When a slide-out room is closed, this part bridges the gap between a wall rail and the awning's housing and hides the cloth. When the room runs out, the cloth lifts it by 79 degrees.

Datum: centre of the connector's bead, closed position.
- Connector: 6 mm bead, 1.6 mm web leaving toward the wall, 5 degrees above level; 842 mm long.
- Cloth hem: 6 mm round, centred 71.6 mm down and 2.9 mm outward; the cloth leaves outward, about level; 832 mm wide.
- Rail hood: its tip is 26 mm up and 3.8 mm toward the wall; the top edge goes beneath it.
- Housing edge: plastic bead of 2.3 mm radius, centred 64.3 mm down and 11.4 mm outward. The slat slides in behind it and is pressed on it with 92 N.
- Housing ends: 888 mm apart.
- Hem and connector must not creep endwise; a plate closes each end.
- Cloth pull 260 N. Outdoors. 30,000 a year.

The section is constant, so it is a 6063-T6 extrusion, sawn to 854 mm and powder coated.

A 1.5 mm front skin follows an arc of about 149 mm radius. The curve brings the face out to the housing's edge and takes the top back under the hood, where the skin is rolled over.

Behind the skin sit two 6.7 mm round slots with 3.4 mm mouths, which the 6 mm bead and hem cannot pass. The overall depth is 9.6 mm.

Beside each slot is an open port for a #8 screw that holds the end plate. The port breaks into the slot: its centre is 4.2 mm from the slot's, so a 4.2 mm screw bites about 0.9 mm into the bead or hem and locks it endwise.

Just above the lower slot the face is cut back at 8 degrees over 7 mm. This lead-in lets the edge slide in behind the housing's bead instead of catching on it.

CAD program (CadQuery, mm):

```python
"""Slat, in its closed position.

x runs along the slat from mid-length, y toward the wall and z up; a point of the section is (y, z).
The brief's datum, the centre of the connector's bead, is UPPER_SLOT, at y = -19.0 and z = 204.4.
"""

from math import asin, atan2, cos, degrees, radians, sin
import cadquery as cq


def polar(centre, radius, angle):
    return centre + cq.Vector(radius * cos(radians(angle)), radius * sin(radians(angle)), 0)


def heading_of(start, end):
    return degrees(atan2(end.y - start.y, end.x - start.x))


SLAT_L = 854
EDGE_R = 0.3  # corners of the section
NO8_PORT = 3.7
PORT_WALL = 1.5
GLIDE_T = 1
AXLE, DEFLECTOR_T = cq.Vector(-43.5, 82, 0), 1.8
HOOD_R = 39
HOOD_END = 97
NOSE_R = 3.5
CURL_R = 12
CURL_END = 145
NOSE = polar(AXLE, HOOD_R + NOSE_R, HOOD_END)
CURL = polar(NOSE, NOSE_R - CURL_R, CURL_END)
SLOT_D, SLOT_MOUTH = 6.7, 3.4
SLAT, SLAT_R, SLAT_T, SLAT_DEPTH = cq.Vector(120, 163, 0), 145, 1.5, 9.6
SLAT_START, SLAT_END = 156, 192  # the lower slot is about level with the top of the housing's lip that the cloth slides over, so the cloth holds the slat on the housing's edge
RAMP_START, RAMP_ANGLE, RAMP_L = 188.5, 8, 7  # lead-in above the lower slot, on which the slat slides in behind the housing's edge
SLAT_SLOTS = 163.4, SLAT_END  # angles around the slat's centre
SLAT_SCREWS = 161.75, 190.35
SLAT_TOP, UPPER_SLOT, LOWER_SLOT = (polar(SLAT, SLAT_R, a) for a in (SLAT_START, *SLAT_SLOTS))
CONNECTOR_KNEE = cq.Vector(-6.5, 205.5, 0)
LAYER = 0.56


def arc(centre, radius, start, end):
    return cq.Edge.makeThreePointArc(*(polar(centre, radius, a) for a in (start, (start + end) / 2, end)))


def wall(sketch, thickness, *path):
    """Adds a wall with round tips along joined arcs of (centre, radius, start, end) to the sketch."""
    half = thickness / 2
    first_centre, first_radius, start, _ = path[0]
    last_centre, last_radius, _, end = path[-1]
    outline = [
        *(arc(c, r + half, a, b) for c, r, a, b in path),
        arc(polar(last_centre, last_radius, end), half, end, end + 180),
        *(arc(c, r - half, a, b) for c, r, a, b in reversed(path)),
        arc(polar(first_centre, first_radius, start), half, start + 180, start + 360),
    ]
    sketch.reset().face(cq.Wire.assembleEdges(outline)).clean()


def channel(sketch, centre, bore, mouth, opening, lip):
    """Cuts a round channel and its mouth out of the sketch."""
    reach = bore / 2 + lip
    sketch.push([centre]).circle(bore / 2, mode="s")
    sketch.push([polar(centre, reach / 2, opening)]).rect(reach, mouth, angle=opening, mode="s")


def round_corners(sketch):
    """Rounds each corner of the sketch that has room for it."""
    edges = [edge for edge in sketch.reset().edges().vals() if edge.Length() > 3 * EDGE_R]
    ends = [(edge.positionAt(0), edge.tangentAt(0)) for edge in edges]
    ends += [(edge.positionAt(1), edge.tangentAt(1) * -1) for edge in edges]

    def is_corner(vertex):
        ways = [way for point, way in ends if (point - vertex.Center()).Length < 1e-4]
        return len(ways) == 2 and degrees(ways[0].getAngle(ways[1])) < 150

    sketch.reset().vertices().filter(is_corner).fillet(EDGE_R).reset()


# The cloth leaves the lower slot toward the housing's rounded lip, whose centre is CURL, and slides over it
slide = CURL_R + DEFLECTOR_T / 2 + GLIDE_T + 1.5 * LAYER
reach = (LOWER_SLOT - CURL).Length
back = heading_of(CURL, LOWER_SLOT) - degrees(asin((slide - LAYER / 2) / reach))

skin = (SLAT_DEPTH - SLAT_T) / 2
openings = heading_of(UPPER_SLOT, CONNECTOR_KNEE), back + 180

section = cq.Sketch()
wall(section, SLAT_T, (SLAT_TOP, skin, 45, SLAT_START), (SLAT, SLAT_R + skin, SLAT_START, SLAT_SCREWS[1]))
for slot, screw, opening in zip(SLAT_SLOTS, SLAT_SCREWS, openings):  # each screw bites its slot's bead
    centre = polar(SLAT, SLAT_R, slot)
    section.push([centre]).circle(SLAT_DEPTH / 2).clean()
    wall(section, NO8_PORT + 2 * PORT_WALL + 1, (SLAT, SLAT_R + 0.5, screw, slot))
    channel(section, centre, SLOT_D, SLOT_MOUTH, opening, 2 * PORT_WALL)
    section.push([polar(SLAT, SLAT_R, screw)]).circle(NO8_PORT / 2, mode="s")

ramp = RAMP_START + RAMP_ANGLE
ramp_corner = polar(SLAT, SLAT_R + SLAT_DEPTH / 2, RAMP_START)
ramp_centre = polar(polar(ramp_corner, SLAT_T / 2, ramp), RAMP_L / 2, ramp + 90)
section.push([ramp_centre]).rect(SLAT_T, RAMP_L, angle=ramp, mode="s").clean()
round_corners(section)

result = cq.Workplane("YZ", origin=(-SLAT_L / 2, 0, 0)).placeSketch(section).extrude(SLAT_L)
```
